A syringe pump's pusher is driven by a stainless screw, and the user must be able to free it with one finger. Datum: the screw's axis; distances run to front and rear across the pusher.

- Screw: 8 mm, 1 mm lead, thread 0.6 mm deep with 5° flanks.
- The pusher has a 12 mm cross bore at the screw's height, open at the front face 45 mm out and 16 mm deep behind the axis.
- Thrust on the nut: 212 N in work, about 620 N at a stall.
- A bush of 8.02 mm passes through the bore 34 mm in front, parallel to the screw. It is fitted last.
- A spring behind, 7.2 mm inside, pushes forward with 15 N.
- A 12 mm push button with an M5 thread meets the part 43 mm in front.
- Pushing in by 2 mm must free the screw fully. The part must not turn or fall out.
- Greased for life; 1,500 a year.

I make nut and slide one piece: a bar of phosphor bronze, 11.97 mm in diameter, sliding in the cross bore. Bronze runs well on stainless steel.

A keyhole crosses the bar. Its rear side has the screw's own thread on the screw's axis, wrapping about 160°, so the spring's forward push closes it. The front side is a 9 mm clearance hole, offset by 2 mm. With the button in, that hole is centred on the screw, and the bar clears it by at least 0.5 mm. The flanks bear on 47 mm²: 4.5 MPa in work and 13 MPa at a stall.

A slot 8.2 mm wide and 10 mm long fits round the bush. It keys the bar, keeps it in and stops it at both ends of its 2 mm.

The front has an M5 stud for the button, the rear a 6.8 mm spigot for the spring. The bar is turned, then drilled and threaded while the hole is still whole, and only then opened into the keyhole.

CAD program (CadQuery, mm):

```python
"""Half nut."""

import math
import cadquery as cq

END_X = -82
PUSHER_X = -21.5
ROD_Y = 34
BUSH_SEAT = 8
BUSH_D = BUSH_SEAT + 0.02  # r6, a light press
SCREW_D, LEAD, FLANK, ROOT_PLAY, THREAD_FLOOR = 8, 1, 5, 0.1, 0.44
THREAD_DEPTH = LEAD / 2 + ROOT_PLAY
CREST_BREAK = 0.05  # the crests' edges are broken at 45 degrees, on screw and nut
FLANK_H = THREAD_DEPTH - CREST_BREAK
FLANK_RUN = FLANK_H * math.tan(math.radians(FLANK))
THREAD_X = END_X + 2
CARRIER_BORE = 12
CARRIER_D = CARRIER_BORE - 0.03
CARRIER_FRONT = -43
CARRIER_REAR = 10
THREAD_PLAY, KEYHOLE_D, RELEASE = 0.06, 9, 2
NUT_MINOR = SCREW_D - LEAD
NUT_FLOOR = THREAD_FLOOR + THREAD_PLAY
ROD_SLOT_W = 8.2
ROD_SLOT_AT, ROD_SLOT_L = -ROD_Y - RELEASE / 2, BUSH_D + RELEASE
STUD_D, STUD_L, SPIGOT_D, SPIGOT_L = 5, 6, 6.8, 3
M5_RELIEF_D, M5_RELIEF_L, CENTRE_DEPTH = 3.9, 1.5, 2


def centre_hole(z):
    """The corners of a 60 degree centre in the lower end of a turned outline."""
    return (0, z + CENTRE_DEPTH), (CENTRE_DEPTH * math.tan(math.radians(30)), z)


def thread_groove(crest_r, floor, way):
    """One right-handed turn of the thread's groove, so wide at its floor, from +x at z = 0; way is 1 on the screw and -1 in the nut."""
    floor_r = crest_r - way * THREAD_DEPTH
    flank = [(0, floor / 2), *[(FLANK_H + out, floor / 2 + FLANK_RUN + out) for out in (0, CREST_BREAK + 0.1)]]
    outline = [(floor_r + way * rise, side * z) for side in (-1, 1) for rise, z in flank[::-side]]
    helix = cq.Wire.makeHelix(LEAD, LEAD, floor_r)
    return cq.Workplane("XZ").polyline(outline).close().sweep(cq.Workplane(obj=helix), isFrenet=True)


NUT_PHASE = (THREAD_X - PUSHER_X + LEAD / 2) % LEAD


def make_half_nut():  # a bar across the pusher; pushed back, it lifts its thread off the screw
    r, stud, tip, end = CARRIER_D / 2, STUD_D / 2, CARRIER_FRONT - STUD_L, CARRIER_REAR + SPIGOT_L
    nut = (
        cq.Workplane("XY")
        .polyline([
            *centre_hole(tip), (stud - 0.5, tip), (stud, tip + 0.5),
            (stud, CARRIER_FRONT - M5_RELIEF_L), (M5_RELIEF_D / 2, CARRIER_FRONT - M5_RELIEF_L),
            (M5_RELIEF_D / 2, CARRIER_FRONT), (r - 0.5, CARRIER_FRONT), (r, CARRIER_FRONT + 0.5),
            (r, CARRIER_REAR - 0.5), (r - 0.5, CARRIER_REAR), (SPIGOT_D / 2, CARRIER_REAR),
            (SPIGOT_D / 2, end - 0.5), (SPIGOT_D / 2 - 0.5, end), (0, end),
        ])
        .close()
        .revolve(360, (0, 0, 0), (0, 1, 0))
    )

    side = cq.Workplane("YZ", origin=(-CARRIER_D, 0, 0))
    for y, d in ((0, NUT_MINOR), (-RELEASE, KEYHOLE_D)):
        nut = nut.cut(side.moveTo(y, 0).circle(d / 2).extrude(2 * CARRIER_D))
    nut = nut.cut(side.pushPoints([(ROD_SLOT_AT, 0)]).slot2D(ROD_SLOT_L, ROD_SLOT_W).extrude(2 * CARRIER_D))

    groove = thread_groove(NUT_MINOR / 2, NUT_FLOOR, -1).val()
    turns = [
        groove.moved(cq.Location(cq.Plane((NUT_PHASE + k * LEAD - LEAD / 4, 0, 0), (0, -1, 0), (1, 0, 0))))
        for k in range(-7, 7)
    ]
    return nut.cut(cq.Workplane().newObject(turns))


result = make_half_nut()
```
